- Job: fills the gap between a linear guide block on a vertical ram and the welded sleeve around it.
- Datum: the middle of the block's mounting face.
- Block: 60 wide, 97 long with its end caps and 70 without, four M8 threads on 40 × 40.
- Sleeve plate: 12 thick, parallel to the block's face, nominally 33 away. Welding moves it by a millimetre or so, differently at each place; the gap is measured before this part is finished.
- The M8 screws pass through plate and part into the block. The plate has a reamed hole for a 10 mm dowel on the block's middle.
- Loads: 15 kN square to the face, and 9 kN across the rail, mainly one way. Friction under the screws must not be relied on for the latter.
- 160 a year.

Every gap differs, so the part must be quick to cut to size. Aluminium 6061-T6 bar is sawn, faced and milled to the measured gap, nominally 33. It is soft to cut and strong enough: 15 kN on 60 × 70 is about 4 MPa.

The side load has its own path. A shoulder 10 wide and 6 high stands along one edge of the seat, and the block bears on it: 9 kN / (6 × 70) = 21 MPa. From there a 10 mm dowel takes the load into the sleeve plate. The hole is reamed to 9.98, so the dowel stays in the spacer. A 35 mm dowel has 23 mm here, which gives 9 kN / (10 × 23) = 39 MPa.

Length 80 covers the screw pattern of 40. Four 9 mm holes let the block settle against its shoulder before the screws are tightened. Turned round, the same part takes load the other way.

The model, in build123d:

```python
"""Block spacer. Each is milled to its own gap, measured between the welded sleeve and a block on the ground ram. Its shoulder and dowel take the block's side load; origin on the block's seat."""

from collections import namedtuple
from build123d import *

CLEARANCE = {3: 3.4, 5: 5.5, 6: 6.6, 8: 9, 10: 11, 12: 13.5}
DOWEL_TIGHT = 9.98
Guide = namedtuple("Guide", "rail_w rail_h pitch screw screw_l sink_d sink_h height width length holes thread depth")
GUIDE_30 = Guide(28, 26, 80, 8, 25, 14, 12, 45, 60, 97, (40, 40), 8, 12)  # ISO 12090 size 30
CARRIAGE_W = 360
SIDE_T = 12
INSIDE_W = CARRIAGE_W - 2 * SIDE_T
SPACER_L = 80
SHOULDER = (10, 6)
RAM = 180


def span(x0, x1, y0, y1, mode=Mode.ADD):
    """A rectangle between limits, in the sketch that is being drawn."""
    with Locations(((x0 + x1) / 2, (y0 + y1) / 2)):
        Rectangle(abs(x1 - x0), abs(y1 - y0), mode=mode)


SPACER_T = INSIDE_W / 2 - RAM / 2 - GUIDE_30.height

half = GUIDE_30.width / 2
with BuildPart() as spacer:
    with BuildSketch(Plane.YZ):
        span(-half, half + SHOULDER[0], -SPACER_T, 0)
        span(half, half + SHOULDER[0], 0, SHOULDER[1])
    extrude(amount=SPACER_L / 2, both=True)
    with GridLocations(*GUIDE_30.holes, 2, 2):
        Hole(CLEARANCE[8] / 2)
    Hole(DOWEL_TIGHT / 2)

result = spacer.part
```
